A small camera mount turns on a servo that hangs shaft down. This part holds the shaft still on the lid of a case. Datum: pan axis at the lid's surface, x forward, z up, mm.
- Lid: 2.2 mm tapping screws at x 10.5 and -20.5, y ±13; heads 4.2.
- Servo horn: lies at z 3, 1.8 thick. Two arms reach 18.1 along ±y, tapering from 6.8 to 4.2 wide. Four 1.4 x 3.5 screws at radius 6.8 come from below, heads 2.7 x 1.15, threads through the horn's full thickness.
- An M2 screw with a 4 mm head is driven up the axis from below.
- Turning above: gear housing within radius 8.6, down to z 7.6; motor bulge from radius 11.8 outward, down to z 9.3; a flat collar at z 10.85, out to radius 11.2.
- 10 N rearward at z 84.4 must not bend the shaft; 0.16 N m about the axis.
- Indoors; 6,000 a year.

The shaft is spared if the collar lands on something solid close above the lid. Between the gear housing and the motor bulge there is room for a ring from radius 9.6 to 11.2. It ends at z 10.7, leaving the collar 0.15 mm. A 10 N push then presses on it with 10 × 73.7/11.1 = 66 N, and a round rib in the hollow underside passes that to the lid.

Two 6 mm slots let the horn's long arms through the ring. Over a slot the lever is 10.7 mm, and the force rises to 69 N.

The plate is 37 x 32 x 3 mm. Its underside is hollowed 1.3 mm, which hides the 1.15 mm screw heads and leaves 1.7 mm of skin. With the 1.8 mm horn, that uses exactly the 3.5 mm screw. At stall each screw carries 0.16/(4 × 0.0068) = 5.9 N.

A 5 mm hole gives access to the centre screw. Moulded ABS suits the shape: everything draws along the pan axis in a plain two-half tool.

The model, in CadQuery:

```python
"""Pan base."""

from math import radians, tan
import cadquery as cq

DRAFT = 0.6  # degrees, on the deep moulded walls
LEAN = tan(radians(DRAFT))
FAR = 100  # a cut that runs right through
ROOT_R = 0.6
BASE_SCREW = (2.2, 6.5, 4.2, 1.8)
HORN_SCREW = (1.4, 3.5, 2.7, 1.15)
CLEAR = {1.4: 1.6, 1.6: 1.8, 1.7: 2, 2: 2.3, 2.2: 2.5, 2.5: 2.8, 3: 3.4}
HORN_T = 1.8
CROSS_SHORT = 6.8
HORN_GRIP = HORN_SCREW[1] - HORN_T  # under a horn screw's head: its thread takes the horn's whole thickness and ends flush
PAN_X = 5
BASE_L, BASE_W, BASE_T, BASE_R, BASE_SKIN = 37, 32, 3, 1.5, HORN_GRIP
BASE_HOLES = [(sx * 15.5 - PAN_X, sy * 13) for sx in (1, -1) for sy in (-1, 1)]
BASE_SINK, BASE_ACCESS, BASE_PAD = 1, 5, 5.6
RING_D, RING_WALL, RING_H, RING_SLOT = 22.4, 1.6, 7.7, 6
BASE_RIB_T = 1.2  # a round rib under the ring takes its thrust to the lid


def both_sides(points):
    """Half an outline, and its mirror image across the second axis."""
    return [*points, *((-u, v) for u, v in reversed(points))]


def base_recess():
    depth = BASE_T - BASE_SKIN
    rib_r = RING_D / 2 - RING_WALL
    pads = (
        cq.Workplane("XY")
        .pushPoints(BASE_HOLES)
        .rect(BASE_PAD, BASE_PAD)
        .extrude(depth)
        .edges("|Z")
        .fillet(2)
    )
    rib = (
        cq.Workplane("XY")
        .circle(rib_r + BASE_RIB_T / 2)
        .circle(rib_r - BASE_RIB_T / 2)
        .extrude(depth)
    )
    return (
        cq.Workplane("XY", origin=(-PAN_X, 0, 0))
        .rect(BASE_L - 2 * BASE_SKIN, BASE_W - 2 * BASE_SKIN)
        .extrude(depth)
        .cut(pads)
        .cut(rib)
    )


top, r = BASE_T + RING_H, RING_D / 2

# Ring, slotted for the horn's long arms
wall = [(r - RING_WALL, BASE_T), (r, BASE_T), (r - RING_H * LEAN, top), (r - RING_WALL + RING_H * LEAN, top)]
ring = cq.Workplane("XZ").polyline(wall).close().revolve(360, (0, 0, 0), (0, 1, 0))
slot = (
    cq.Workplane("XZ")
    .polyline(both_sides([(RING_SLOT / 2, BASE_T), (RING_SLOT / 2 + RING_H * LEAN, top)]))
    .close()
    .extrude(FAR, both=True)
)
plate = (
    cq.Workplane("XY", origin=(-PAN_X, 0, 0))
    .placeSketch(cq.Sketch().rect(BASE_L, BASE_W).vertices().fillet(BASE_R))
    .extrude(BASE_T, taper=DRAFT)
)
base = (
    ring.cut(slot)
    .union(plate)
    .edges("%CIRCLE")
    .filter(lambda e: abs(e.Center().z - BASE_T) < 0.01 and e.radius() > r - 0.1)
    .fillet(ROOT_R / 2)
)

# Hollow underside for the heads of the horn's screws
base = base.cut(base_recess())
base = (
    base.copyWorkplane(cq.Workplane("XY", origin=(0, 0, BASE_T)))
    .pushPoints([(0, 0)])
    .hole(BASE_ACCESS)
    .polarArray(CROSS_SHORT, 0, 360, 4)
    .hole(CLEAR[1.4])
    .pushPoints(BASE_HOLES)
    .cboreHole(CLEAR[2.2], BASE_SCREW[2] + 0.2, BASE_SINK)
)

result = base
```
